- Two of these join a landing leg to its skid in a T.
- Datum: the middle of the skid's axis. The leg's axis meets it there at a right angle.
- Skid: 8 x 0.5 mm aluminium tube, with a 3 mm cross hole at the datum.
- Leg: 10 x 0.5 mm aluminium tube, ending 4.3 mm from the datum, with a 4 mm cross hole at 12 mm.
- Both holes run square to the plane of the two tubes.
- Screws: two to a joint, thread-forming, 2 x 6 mm, with 3.8 mm heads.
- Neither tube may turn or slide.
- A landing puts 20 N straight up on the skid, at worst 70 mm from the datum; the leg stands 27° from upright, leaning square to the skid.
- Outdoors on dry days. 240,000 a year.

Splitting the joint in the plane of both tubes makes two identical halves. Each has one screw boss and one clearance hole, 9.6 mm to either side of the leg. Turned face to face, they take a screw from each side, and one ABS mould makes both.

The landing sends 20 × cos 27° = 17.8 N along the leg and 9.1 N across the split. Friction on smooth tube is a poor hold, so each half has a 3.9 mm peg for the leg's hole and a 2.9 mm peg for the skid's. With the load at the skid's end, twist about the leg puts up to 20 × 70 × sin 27° / 9.5 = 67 N on each leg peg, or 5.6 MPa of shear.

The halves stop 0.4 mm apart, so the screws squeeze the tubes and not each other. Sleeves with a 1.4 mm wall run 36 mm along the skid and 19 mm up the leg, with collars to stiffen them. Everything draws square to the split face.

The model, in CadQuery:

```python
"""Skid clamp. Half of the tee: the skid lies along x and the leg along y. Two alike, face to face, are drawn shut by two screws."""

import math
import cadquery as cq

DRAFT = 1
PILOT, CLEAR, BOSS = 1.6, 2.3, 4.2
SKID_D = 8
LEG_D = 10
CLAMP_L, CLAMP_RISE, CLAMP_WALL, CLAMP_GAP, CLAMP_SCREW, CLAMP_LUG = 36, 19, 1.4, 0.2, (9.6, 8.6), 1.8
LEG_PEG, LEG_PEG_Y, SKID_PEG, PEG_PLAY, PEG_H = 4, 12, 3, 0.1, 1.6  # the clamp's pegs key leg and skid by their cross holes


def tan(angle):
    return math.tan(math.radians(angle))


def peg(x, y, d, z0, z1, draft=0):
    """Round post or pin: d across at z0, narrowing by its draft toward z1."""
    base, way = cq.Vector(x, y, z0), cq.Vector(0, 0, z1 - z0)
    height = abs(z1 - z0)
    if draft:
        return cq.Solid.makeCone(d / 2, d / 2 - height * tan(draft), height, base, way)
    return cq.Solid.makeCylinder(d / 2, height, base, way)


def sleeve(r, first, last, collars):
    part = (
        cq.Workplane("XY")
        .polyline([(first, 0), (last, 0), (last - 0.2, r), (first + 0.2, r)])
        .close()
        .revolve(360, (0, 0, 0), (1, 0, 0))
    )
    for at, width in collars:
        collar = (
            cq.Workplane("XY")
            .polyline([(at - width / 2, 0), (at + width / 2, 0), (at + width / 2 - 0.3, r + 0.9), (at - width / 2 + 0.3, r + 0.9)])
            .close()
            .revolve(360, (0, 0, 0), (1, 0, 0))
        )
        part = part.union(collar)
    return part


x, y = CLAMP_SCREW
skid_sleeve = sleeve(SKID_D / 2 + CLAMP_WALL, -CLAMP_L / 2, CLAMP_L / 2, [(-12.5, 3.4), (0, 13), (12.5, 3.4)])
leg_sleeve = sleeve(LEG_D / 2 + CLAMP_WALL, 0, CLAMP_RISE, [(CLAMP_RISE - 3, 3.4)]).rotate((0, 0, 0), (0, 0, 1), 90)
lug = (
    cq.Workplane("XY")
    .box(2 * x + 5.6, y + 2.8, CLAMP_LUG, centered=(True, False, False))
    .edges("|Z")
    .fillet(2.6)
)
below = cq.Workplane("XY", origin=(0, 0, CLAMP_GAP - 20)).box(60, 60, 20, centered=(True, True, False))

clamp = (
    skid_sleeve
    .union(leg_sleeve)
    .union(lug)
    .union(peg(x, y, BOSS + 0.2, 0, 5.6, DRAFT))
    .cut(below)
    .cut(cq.Workplane("YZ").circle(SKID_D / 2).extrude(CLAMP_L / 2 + 1, both=True))
    .cut(cq.Workplane("XZ").circle(LEG_D / 2).extrude(-(CLAMP_RISE + 1)))
)
for at, d, bed in ((LEG_PEG_Y, LEG_PEG, LEG_D / 2), (0, SKID_PEG, SKID_D / 2)):
    clamp = (
        clamp
        .union(peg(0, at, d - PEG_PLAY, LEG_D / 2 + 0.4, bed - PEG_H + 0.4))
        .union(peg(0, at, d - PEG_PLAY, bed - PEG_H + 0.4, bed - PEG_H, 40))
    )
clamp = clamp.cut(peg(x, y, PILOT, 0, 4.7)).cut(peg(-x, y, CLEAR, 0, CLAMP_LUG))

result = clamp
```
